**Housing for one wrist joint of a small robot arm**

Two per arm, 48 a year. It holds the joint's drive and hangs on the previous joint's output, square to its own axis.

Datum: output end on the joint's axis; z runs toward the cap.
- Reducer with motor flange: 69.96 mm across, inserted from z = 0 and seated at z = 26. Eight M3 screws on a 64 mm circle reach 6 mm past the seat.
- Motor and brake behind it: 55 mm across.
- Circuit board: 60 mm across at z = 70, its leads passing round the rim.
- Cap: 65.7 mm spigot with an O-ring for a 66 mm bore, closing at z = 94; three M2.5 screws on a 74 mm circle.
- Previous output flange: 67.96 mm across and 12 mm deep. Its axis crosses this one at z = 45; its mouth is 56 mm from this axis. Six radial M4 threads stand 5.5 mm inside it, the first 30 degrees from a slot for a 4 mm dowel on the side toward z = 0.
- Peak torque 28 N m.

Two hollow cylinders meeting at a right angle call for a casting, and 48 a year suits sand rather than a metal die. I use A356, machine the seats and powder coat the outside.

The barrel is 82 mm across and 94 mm long. From the output end it is bored 70 mm to a seat at z = 26. A ring bored 57 mm lets the motor pass and holds the eight M3 threads. Behind it the cast room opens to 72 mm, which leaves 6 mm round the board for leads and a 5 mm wall.

At the cap end a lip is bored 66 mm for the O-ring. Its 8 mm wall has the M2.5 threads in the middle.

The neck is 78 mm across with a 68 mm socket, 12 deep. Six countersunk M4 holes and a reamed dowel hole cross its 5 mm wall. At 28 N m that ring sees under 2 MPa in bending, its holes included, so casting and screw heads set the walls, not strength. A 3 mm fillet blends neck and barrel.

The part in CadQuery (millimetres):

```python
"""Wrist housing."""

import cadquery as cq

LEAD_IN = 0.5
PITCH = {2.5: 0.45, 3: 0.5}
CLEAR = {4: 4.5}
CORE_STOCK = 2

barrel, length, room = 82, 94, 72
neck_at, neck, neck_end = 45, 78, 56
socket, socket_depth, blend = 68, 12, 3
ring, ring_end, lip_at = 57, 36, 83
socket_screws = (30, 90, 150, 210, 270, 330)
dowel_angle, dowel = 0, (4, 10)
reducer, reducer_z, seat_depth = 70, (7, 22.5), 26
reducer_circle, reducer_count, reducer_m, reducer_screw = 64, 8, 3, 25
cap_bore, cap_circle, cap_m, cap_screw, cap_h = 66, 74, 2.5, 8, 6


def revolved(*points):
    """A solid of (diameter, z) points round the z axis; the last point lies on the axis."""
    profile = [(0, points[0][1])] + [(d / 2, z) for d, z in points]
    return cq.Workplane("XZ").polyline(profile).close().revolve(360, (0, 0, 0), (0, 1, 0))


def on_neck(solid, x=0):
    """Lays a solid from the z axis along the neck."""
    return solid.rotate((0, 0, 0), (0, 1, 0), 90).translate((x, 0, neck_at))


def clear(m, depth):
    """A countersunk clearance hole for a screw of size m."""
    d, sink = CLEAR[m], round(2.24 * m + 0.4, 1)
    return revolved((sink + 1, -0.5), (d, (sink - d) / 2), (d, depth), (0, depth))


def tapped(m, thread_depth):
    """A blind tapped hole, with its thread at the major diameter; it is drilled two pitches deeper."""
    d, depth = m - PITCH[m], thread_depth + 2 * PITCH[m]
    return revolved((m, 0), (m, thread_depth), (d, thread_depth), (d, depth), (0, depth + 0.3 * d))


def housing_outside():
    upright = revolved((barrel, 0), (barrel, length), (0, length)).rotate((0, 0, 0), (0, 0, 1), 180)
    branch = on_neck(revolved((neck, 0), (neck, neck_end), (0, neck_end)))
    return (
        upright.union(branch)
        .edges().filter(lambda e: e.geomType() not in ("CIRCLE", "LINE"))
        .fillet(blend)
    )


def housing_room():
    lip, neck_room = cap_bore - 2 * CORE_STOCK, socket - 2 * CORE_STOCK
    r, wall = barrel / 2, neck_end - socket_depth - CORE_STOCK
    chamber = (
        revolved((room, ring_end), (room, lip_at - 3), (lip, lip_at), (0, lip_at))
        .edges("%CIRCLE").edges(">>Z[-2]").fillet(4)
        .faces("<Z").edges().fillet(2)
        .rotate((0, 0, 0), (0, 0, 1), 180)
    )
    below = (
        cq.Workplane("XY")
        .box(wall + 5, 2 * r, r + ring_end + 2, centered=False)
        .translate((-1, -r, -r))
    )
    way = on_neck(revolved((neck_room, 0), (neck_room, neck_end), (0, neck_end))).cut(below)
    end = on_neck(
        revolved((neck_room, wall), (neck_room, wall + 4), (0, wall + 4))
        .faces("<Z").edges().fillet(2.5)
    )
    return way.union(end).union(chamber)


part = housing_outside().cut(housing_room())

# reducer seat and ring
part = part.cut(revolved(
    (reducer + 2 * LEAD_IN, 0), (reducer, LEAD_IN), (reducer, seat_depth),
    (ring, seat_depth), (ring, ring_end + 1), (0, ring_end + 1)))

# cap bore
part = part.cut(revolved(
    (cap_bore, lip_at - 3), (cap_bore, length - LEAD_IN),
    (cap_bore + 2 * LEAD_IN, length), (0, length)))

# socket that takes an output flange
part = part.cut(on_neck(revolved(
    (socket, -socket_depth), (socket, -LEAD_IN), (socket + 2 * LEAD_IN, 0), (0, 0)), neck_end))

# the countersunk holes round the socket
socket_wall = (neck - socket) / 2
socket_hole_at = (neck_end - socket_depth / 2 + 0.5, 0, neck_at - neck / 2)
neck_axis = (0, 0, neck_at), (1, 0, neck_at)
screw_hole = clear(4, socket_wall + 1).translate(socket_hole_at)
for angle in socket_screws:
    part = part.cut(screw_hole.rotate(*neck_axis, angle))

# One dowel stands in the socket's wall; the output flange's slot slides over it, so that the joint goes together one way only
dowel_hole = revolved((dowel[0], 0), (dowel[0], socket_wall + 1), (0, socket_wall + 1)).translate(socket_hole_at)
part = part.cut(dowel_hole.rotate(*neck_axis, dowel_angle))

# reducer screws
reducer_hole = tapped(
    reducer_m, reducer_z[0] + reducer_screw - seat_depth + 1.5 * PITCH[reducer_m]
).translate((reducer_circle / 2, 0, seat_depth))
for k in range(reducer_count):
    part = part.cut(reducer_hole.rotate((0, 0, 0), (0, 0, 1), (180 + 360 * k) / reducer_count))

# cap screws
cap_hole = (
    tapped(cap_m, cap_screw - cap_h / 2 + 1.2)
    .rotate((0, 0, 0), (1, 0, 0), 180)
    .translate((cap_circle / 2, 0, length))
)
for angle in (60, 180, 300):
    part = part.cut(cap_hole.rotate((0, 0, 0), (0, 0, 1), angle))

result = part
```
